In a high-vacuum gauge head, a 304L ring hangs from a fixed high-voltage pin. Design the link between them, which stays on the ring when users remove it for cleaning.

Heights are from the ring's seat, positive towards the pin's root.

- Ring: flat seat 5 mm across, 0.4 mm deep.
- Pin: 2.3 mm diameter, coaxial with the seat. A 2.1 mm groove runs from 13.4 to 14.5 mm, with a sloped flank down to 13.2 mm. Below 0.4 mm the pin is flattened to 1.25 mm; its pointed end passes through the ring to −2.6 mm.
- Keep a loose ceramic disc, bore 2.5 mm, from dropping below 14.5 mm.
- Hold the 5 g ring assembly straight in any attitude; release at 5 to 30 N straight pull, repeatedly, using flat pliers.
- Carry 3.3 kV within 10 mm diameter.
- 10⁻⁹ mbar, no trapped gas, 80 °C bake, non-magnetic.
- 1,500 a year.

The ring must come off with a straight pull, so the link grips the pin by spring force. A screw would need a key deep inside and could trap gas.

I turn it from nickel alloy 625, which is non-magnetic and welds to the 304L ring. One 1.6 mm saw cut parts the 3.4 mm tube into two leaves 12.5 mm long. Their lips, bored 2.0 mm and 1 mm long, press in the 2.1 mm groove. A 0.4 mm chamfer leads the pin in, and the end face outside it carries the disc.

Passing the 2.3 mm shank, each leaf bends 0.18 mm: 3 × 205,000 × 0.47 × 0.18 / 11.5² = 390 MPa. Annealed 625 yields at about 415 MPa; 304L, at about 170 MPa, would stay bent. I estimate 13 N to release, to be tested.

The uncut foot, 4.96 mm across and 2 mm high, centres in the seat for welding. Its 2.35 mm bore guides the shank and keeps the ring straight. The through bore and slit let gas out.

The part in build123d (millimetres):

```python
"""Anode stem."""

from build123d import *

SLIP = 0.04
SEAT_D = 5
STEM_D, STEM_H, STEM_FOOT_H, STEM_BORE = 3.4, 14.5, 2, 2.35  # the bore in the foot keeps the anode straight
SLIT_W = 1.6  # parts the stem into two spring leaves
GRIP_D, GRIP_L, GRIP_CHAMFER = 2, 1, 0.4  # their lips press in the conductor's groove and let go at about 13 N

with BuildPart() as stem:
    with BuildSketch():
        Circle((SEAT_D - SLIP) / 2)
    extrude(amount=STEM_FOOT_H)
    with BuildSketch():
        Circle(STEM_D / 2)
    extrude(amount=STEM_H)
    with Locations((0, 0, STEM_H)):
        CounterSinkHole(GRIP_D / 2, GRIP_D / 2 + GRIP_CHAMFER, counter_sink_angle=90)
    with Locations(-Plane.XY):
        Hole(STEM_BORE / 2, STEM_H - GRIP_L)
    with BuildSketch(Plane.XY.offset(STEM_FOOT_H)):
        Rectangle(SEAT_D, SLIT_W)
    extrude(amount=STEM_H, mode=Mode.SUBTRACT)

result = stem.part
```
